Each drive wheel of a factory robot is pressed to the floor by a coil spring. The spring's upper end needs a support on the frame.

- Frame: an upright steel wall, 2 mm thick, at x = 0.
- Spring: 31 mm outside, axis vertical at x = 33 mm, bearing upward on the plane z = 0.
- A guide rod runs up the middle of the spring. Its shoulder stops at z = 0, and its M8 end goes on through the support to a locknut above.
- The spring's lower seat, 36 mm across, rises to 52 mm below that plane at full travel, and tilts by 4 degrees.
- Load: 163 N upward at full travel, repeated all day.
- The thin wall is the weak member, so the load must be spread into it.
- Quantity: 1,000 a year, two in each robot.

The spring pushes up 33 mm away from a thin wall, a moment of 163 × 0.033 = 5.4 N m. A flat shelf would hand that to the wall along one line and bend it. I fold a U instead, from 3 mm S235, open downward and welded to the wall by its end.

The legs make it 46 mm high at the wall, so the moment becomes a pair of forces of about 120 N, far apart. The legs end 43 mm below the spring's plane, clear of the rising seat at 52.

Outside width is 54 mm, which leaves 48 inside and 8.5 mm on either side of the spring. It reaches 54 mm out, past the spring's far edge at 48.5. Toward the tip the moment fades, so the legs' lower corners are cut off at a slant. An 8.5 mm hole takes the rod's M8 end.

CAD program (FreeCAD, mm):

```python
"""Spring perch. Welded to the wall at x = 0; the spring bears on z = 0."""

import FreeCAD as App
import Part
from FreeCAD import Vector

WALL_T = 2
WALL_X = 100
ARM_X = 135
PERCH_T = 3
PERCH = (54, 54, 46)
CLEAR = {3: 3.4, 4: 4.5, 5: 5.5, 6: 6.6, 8: 8.5}

reach, half, low = PERCH[0], PERCH[1] / 2, PERCH_T - PERCH[2]


def rounded_block(half_width, top, r):
    """A block from low up to top, as long as the reach, with its two long top edges rounded to r."""
    block = Part.makeBox(reach, 2 * half_width, top - low, Vector(0, -half_width, low))
    edges = [
        e for e in block.Edges
        if abs(e.CenterOfMass.x - reach / 2) < 1e-6 and abs(e.CenterOfMass.z - top) < 1e-6
        and abs(abs(e.CenterOfMass.y) - half_width) < 1e-6
    ]
    return block.makeFillet(r, edges)


# The bends have an inside radius of PERCH_T
outer = rounded_block(half, PERCH_T, 2 * PERCH_T)
inner = rounded_block(half - PERCH_T, 0, PERCH_T)
perch = outer.cut(inner)

corner = Part.Face(Part.makePolygon([
    Vector(reach / 3, -half, low),
    Vector(reach, -half, low),
    Vector(reach, -half, low / 2),
    Vector(reach / 3, -half, low),
]))
perch = perch.cut(corner.extrude(Vector(0, 2 * half, 0)))

hole = Part.makeCylinder(CLEAR[8] / 2, PERCH_T, Vector(ARM_X - WALL_X - WALL_T, 0, 0))
perch = perch.cut(hole)

result = perch.removeSplitter()
Part.show(result)
```
